Design the seal round a servo motor's power cable where it enters a plastic cap. IP65 is required, and the cable must not pull out.

Take the cable's axis and the cap's outer face as datum.
- The cable is 6.8 mm across.
- The cap's doorway is 8.6 mm wide, with a round top concentric with the cable. Its sides splay by 3° down to a flat gasket 4.7 mm below the axis. The cap is lowered over the cable from above.
- Going inward, the doorway passes a 2 mm wall, a 1.8 mm slot that is over 20 mm wide and reaches 5.5 mm above the axis, and a 1.2 mm rib. Behind that is free space for at least 5 mm.
- A brass ring, 8.5 mm inside, 9.5 mm outside and 3 mm long, can be crimped on.

100,000 pieces a year will be fitted.

The doorway is open below, so the grommet has to seal on a round top, two sloping sides and a flat foot. I give it exactly that outline, 5 mm long to fill wall, slot and rib. The cable swells it by nearly 0.2 mm all round, so the splayed sides wedge tight as the cap comes down.

A collar 10.8 mm wide and 2.15 mm thick sits in the 1.8 mm slot. The slot squeezes it by 0.35 mm, which makes a second seal across the doorway's edge and stops the grommet sliding.

The bore is 6.3 mm, 0.5 mm under the cable. Behind the rib a round sleeve, 8.5 mm across, runs on for 3.5 mm and takes the brass ring. Crimped, the ring locks rubber to jacket. It is crimped by dents, and between them it stays about 9.5 mm across. That is wider than the 8.6 mm doorway, so it backs up the collar when the cable is pulled.

Nitrile is soft enough for these squeezes, and the mould parts at the collar.

The model, in build123d:

```python
"""Power grommet. Its face is z = 0, 0.2 mm inside the cap's outer face; the cable runs inward along +z, and y is up."""

import math
from build123d import *

WALL = 2  # of the cap
GASKET_SET = 0.8  # squeezed
CABLE_GRIP = 0.5  # a grommet's bore is so much under its cable
CAP_FRONT = 13  # from its screws
POWER_CABLE_D = 6.8
POWER_CABLE_H = 5.5
ARCH_W = 8.6
GROMMET_COLLAR = (10.8, 2.15, 1.7)  # wide, thick, from the face
COLLAR_SLOT = 1.8  # it squeezes the collar
CAP_RIB = 1.2
CRIMP_RING = (8.5, 9.5, 3)
SLEEVE_L = 3.5
FOOT = (Align.CENTER, Align.CENTER, Align.MIN)


def tan(degrees):
    return math.tan(math.radians(degrees))


def polar(radius, degrees):
    return radius * math.cos(math.radians(degrees)), radius * math.sin(math.radians(degrees))


def arch(width):
    """The grommet's doorway: round over the cable, and splayed down to the gasket."""
    drop = POWER_CABLE_H - GASKET_SET
    x, y = polar(width / 2, 3)
    foot = x + (y + drop) * tan(3)
    with BuildSketch() as doorway:
        with BuildLine():
            ThreePointArc((x, y), (0, width / 2), (-x, y))
            Polyline((-x, y), (-foot, -drop), (foot, -drop), (x, y))
        make_face()
    return doorway.sketch


CAP_RIB_X = CAP_FRONT - WALL - COLLAR_SLOT
GROMMET_L = CAP_FRONT - CAP_RIB_X + CAP_RIB

with BuildPart() as grommet:
    extrude(arch(ARCH_W), GROMMET_L)
    extrude(Pos(0, 0, GROMMET_COLLAR[2]) * arch(GROMMET_COLLAR[0]), GROMMET_COLLAR[1])
    Cylinder(CRIMP_RING[0] / 2, GROMMET_L + SLEEVE_L, align=FOOT)
    Hole((POWER_CABLE_D - CABLE_GRIP) / 2)

result = grommet.part
```
